A water lance leans up to 45° each way while a cam edge in the carriage plate lifts its pivot. The jet presses the cam roller onto that edge. When the lance points down with the jet off, about 25 kg pulls the roller away; stop that with little play. Datum is a point on the plate's vertical centreline. The pivot is 130 mm above it when upright and rises by 290 × (1 − cos lean) mm. The roller, 26 mm in diameter, sits on an 80 mm arm opposite the nozzle and stands 8 mm out of the plate's rear face. A 30 mm shaft passes through at the pivot. M8 threads in the plate are at ±28 mm, 270 mm up. Sliding parts begin 70 mm each side of the centreline. Wet, 40 a year.

The roller already follows one edge, so I give it a second one on the inner side: a flat plate on the carriage plate's rear face, 8 mm thick to match the roller's overhang.

Its lower edge follows the roller's path, moved inward by 13.6 mm. With a 13 mm roller radius that leaves 0.6 mm of play square to the edge, so the roller doesn't bind between both edges as long as the plate sits true. The path is steep at 45°, where the edge must press with 245 N / 0.211 = 1.2 kN to hold 25 kg. By the same slope the head can drop 0.6 / 0.211 = 2.8 mm there before the edge catches it; the jet presses it back when it starts. That is light work, and stainless 304 stays clean in the wet.

The shaft rises 85 mm, so the plate has an upright slot, 32 mm wide and 119 mm long. Above the curve the plate is about 88 mm wide, well inside the sliding parts.

Laser cutting makes curve and slot in one go. Two 9 mm holes take M8 screws. Alone they don't hold the plate true: with 0.5 mm of slack round each screw it can turn until the edge at 45° stands 1.9 mm aside, and the roller binds. The 1.2 kN there, 109 mm below screws that are 56 mm apart, pulls at each with about 2 kN, near what its grip holds. So two stainless 6 × 20 mm dowel pins, at ±30 mm and 210 mm up, fix the plate. The 1.2 kN acts only 49 mm below them and loads each with about 1 kN, which is little for a 6 mm pin.

At fitting, a 0.6 mm feeler between roller and edge sets the play, upright and at 45° each way. Then the screws are tightened, the roller's arm comes off, and the pin holes are drilled and reamed through both plates, with carbide tools because the carriage plate is wear steel. The pins are pressed in flush. I ask the carriage plate's designer to add the same two 6 mm holes, to be made at this fitting.

The model, in CadQuery:

```python
"""Return cam."""

import math
import cadquery as cq

CLEAR = {4: 4.5, 5: 5.5, 6: 6.6, 8: 9, 10: 11, 12: 13.5, 16: 17.5, 20: 22}  # ISO 273 medium
PIVOT_Z, NOZZLE_W, CAM_ARM, CAM_ROLLER_D = 130, 290, 80, 26  # lance pivot when upright; nozzle and cam roller from it
LANCE_RANGE = 45
RETURN_CAM_T, RETURN_CAM_SCREWS = 8, [(y, 270) for y in (-28, 28)]
RETURN_CAM_PIN_D, RETURN_CAM_PINS = 6, [(y, 210) for y in (-30, 30)]  # dowel pins, reamed through both plates at fitting


def sin(degrees):
    return math.sin(math.radians(degrees))


def cos(degrees):
    return math.cos(math.radians(degrees))


def pivot_rise(lean):
    """How far the cam lifts the pivot so that the nozzle keeps its distance."""
    return NOZZLE_W * (1 - cos(lean))


def cam_flank(offset):
    """Points on the cam roller's path, an arc of an ellipse, shifted inward by the offset."""
    points = []
    for k in range(-30, 31):
        a = (LANCE_RANGE + 1) * k / 30
        x, y = CAM_ARM * sin(a), PIVOT_Z + pivot_rise(a) - CAM_ARM * cos(a)
        nx, ny = -(NOZZLE_W + CAM_ARM) * sin(a), CAM_ARM * cos(a)
        n = math.hypot(nx, ny)
        points.append((x + offset * nx / n, y + offset * ny / n))
    return points


def swing_shaft_slot():
    rise = pivot_rise(LANCE_RANGE)
    return (
        cq.Workplane("XY")
        .box(32, rise + 34, 4 * RETURN_CAM_T)
        .edges("|Z")
        .fillet(32 / 2 - 0.01)
        .translate((0, PIVOT_Z + rise / 2, 0))
    )


flank = cam_flank(CAM_ROLLER_D / 2 + 0.6)
x = flank[-1][0]
top = RETURN_CAM_SCREWS[0][1] + 16

result = (
    cq.Workplane("XY")
    .spline(flank)
    .lineTo(x, top - 10)
    .lineTo(x - 10, top)
    .lineTo(10 - x, top)
    .lineTo(-x, top - 10)
    .close()
    .extrude(RETURN_CAM_T)
    .cut(swing_shaft_slot())
    .faces(">Z")
    .workplane(origin=(0, 0, 0))
    .pushPoints(RETURN_CAM_SCREWS)
    .hole(CLEAR[8])
    .faces(">Z")
    .workplane(origin=(0, 0, 0))
    .pushPoints(RETURN_CAM_PINS)
    .hole(RETURN_CAM_PIN_D)
)
```
